- The outer ring of a motor's rotor. It holds fourteen magnets and closes their magnetic path.
- Heights are from the motor's mounting face.
- Magnets: 5.4 wide, backs at 16.98 mm radius, from 8 to 23 mm high, bonded inside. Take 0.9 T at their backs.
- Rotor cap: a spigot 33.96 across enters from above. It is whole from 23 to 26 mm, and its shoulder, at 26, is 37 across.
- The motor's leads pass out under the ring, up to 3.4 mm high.
- Below the magnets the inside needs a free band for a balancing dab 2 mm high.
- 14,500 rpm at most; 0.9 N m peak.
- Make 200,000 a year, protected against rust.

The path between magnets has to be iron, so the ring is mild steel, turned from tube and coated.

The wall follows from the flux. Half of each magnet's goes either way round: 0.9 T × 2.7 / 1.5 = 1.6 T in a wall of 1.5. A wall of 1 would be asked for 2.4 T, more than mild steel carries. With the bore at 34, this wall also makes the outside 37, flush with the cap.

The bore leaves 0.02 for glue at the magnets and the spigot. A coat of paint would fill that gap, so only the outside and the ends are painted, with the bore masked. Once the magnets are bonded, a thin film of epoxy brushed between and below them keeps rust off the bare steel. Over the spigot's 3 mm the bond covers about 320 mm². The peak torque is 53 N at that radius, only 0.17 MPa.

The ring runs from 5 to 26 mm. Its lower end clears the leads by 1.6 and leaves a 3 mm band under the magnets for balancing. Small chamfers at the top lead the cap in.

The model, in CadQuery:

```python
"""Flux ring."""

import cadquery as cq

BELL_D = 37
BELL_Z = 5
RING_TOP = 26
BELL_BORE = 34  # the ring's wall carries the flux from magnet to magnet

bore, r, c = BELL_BORE / 2, BELL_D / 2, 0.2
ring = (
    cq.Workplane("XY", origin=(0, 0, BELL_Z))
    .circle(r)
    .circle(bore)
    .extrude(RING_TOP - BELL_Z)
    .faces(">Z")
    .edges()
    .chamfer(c)
)

result = ring
```
